We need the shell of a drive roller that pulls a woven stainless belt by friction alone. The belt is often oily, and costs far more trouble to replace than the shell should.

Distances are from the roller's middle. A hub is pressed into each end. Its knurled seat, 89.08 mm in diameter, runs from 123.5 to 143 mm, where a rim begins. The hubs are stopped by shoulders on the shaft, so the shell must not hold them off. The bed that the belt slides on lies 47 mm above the roller's axis, and the belt should pass over without a step.

The belt wraps half a turn and needs a pull of 430 N. Its slack run is held at 617 N or more. Count on a friction of 0.2. The belt loads the roller with about 2,400 N in all.

The shell may reach 155 °C. Keep it light, because the gearmotor already weighs on this end. Build rate: 100 a year.

Friction decides this part. Over half a turn at 0.2, the belt grips with 0.87 × 617 = 540 N, against the 430 N asked. A knurl over the outside helps to hold that friction on an oily belt, which is still to be tested. The S235 is left soft, so the tube wears before the stainless wire does, and a new one can be pressed onto the hubs.

The 94 mm diameter brings the crown level with the bed. The tube is turned from 100 × 6 mm stock, whose 88 mm bore stays as it is, and zinc-plated. The 3 mm wall weighs only about 1.9 kg. Spread along the tube, 2,400 N bends it with about 4 MPa.

Each end is bored to 89 mm for a press fit on the hub. The bore starts 1 mm before the hub's seat does. At 285.8 mm long, the tube leaves 0.1 mm at each rim, so the hubs reach their shoulders on the shaft first.

The part in CadQuery (millimetres):

```python
"""Drive tube. Knurled to grip a hot or oily belt. It is left softer than the belt's wire: it is the wearing piece, and is pressed off its hubs to be renewed."""

import cadquery as cq

INNER = 148
ROLLER_D = 94
ROLLER_L = 290
HUB_D = 89
HUB_RIM = 2
DRIVE_BORE = 88
WEB_T = 5
DRIVE_TUBE_PLAY = 0.1  # at each rim: the drive hubs stop on the shaft's shoulders
SUPPORT_WASHER = (20, 28, 2)  # DIN 988, between drive hub and bearing
BEARING_W = 14
SHOULDER_T = 3
RIB_PROUD = 0.5
SEAT_CHAMFER = 0.5
HOLDER_X = INNER - RIB_PROUD
DRIVE_BEARING_X = HOLDER_X - SHOULDER_T - BEARING_W
CUP_FLOOR = DRIVE_BEARING_X - SUPPORT_WASHER[2]
DRIVE_TUBE = (DRIVE_BORE, ROLLER_L / 2 - HUB_RIM - DRIVE_TUBE_PLAY, CUP_FLOOR - WEB_T - 1)


def roller_tube(bore, end, floor):
    """Bored at each end for a hub."""
    return (
        cq.Workplane("XY")
        .circle(ROLLER_D / 2)
        .circle(bore / 2)
        .extrude(end, both=True)
        .faces(">Z").workplane().hole(HUB_D, end - floor)
        .faces("<Z").workplane().hole(HUB_D, end - floor)
        .faces("<Z or >Z").edges().chamfer(SEAT_CHAMFER)
    )


result = roller_tube(*DRIVE_TUBE)
```
